In a small robot gear a steel cam floats up to 0.2 mm sideways on its hub while a circlip keeps it from sliding off. This part goes between cam and circlip.

- Hub: 15 mm across.
- Cam: flat steel face with a 15.4 mm bore, chamfered to 16 mm. The seat of a ball bearing's inner ring begins about 24.8 mm across and must stay uncovered.
- Circlip: about 18 mm across, with lugs that reach 10.8 mm from the axis; 1.2 mm from the cam's face. An end play of 0.2 mm should remain.
- Axial push from the gear teeth: about 60 N at peak torque, with small sliding movements at every turn.
- Greased.
- 3,000 a year.

The gap of 1.2 mm less 0.2 mm of play fixes the thickness at 1 mm. The circlip is a split ring with lugs and would wear the floating cam, so a full ring of phosphor bronze takes the sliding instead.

It is 22 mm across, which covers the circlip with its lugs and stays inside the bearing's seat even with the cam 0.2 mm off centre. The bore is 15.1 mm and runs close on the hub, so the washer stays central while the cam moves under it.

The contact reaches from 16 to 22 mm across, or 179 mm², and 60 N presses it by only 0.3 MPa. The washer is turned, with a 0.6 mm radius on one outer edge.

CAD program (build123d, mm):

```python
"""Thrust washer."""

from build123d import *

WASHER_D = 22
WASHER_BORE = 15.1
WASHER_T = 1
WASHER_R = 0.6


def half_section(*corners):
    """The section of a turned piece, from corners (diameter, z) or (diameter, z, chamfer or fillet, size)."""
    with BuildSketch(Plane.XZ) as half:
        with BuildLine():
            Polyline([(d / 2, z) for d, z, *_ in corners], close=True)
        make_face()
        for d, z, finish, size in sorted((c for c in corners if len(c) == 4), key=lambda c: c[3]):
            finish(half.vertices().sort_by_distance((d / 2, z, 0))[0], size)
    return half.sketch


def washer_section():
    return half_section((WASHER_BORE, 0), (WASHER_D, 0), (WASHER_D, WASHER_T, fillet, WASHER_R), (WASHER_BORE, WASHER_T))


with BuildPart() as washer:
    revolve(washer_section(), Axis.Z)

result = washer.part
```
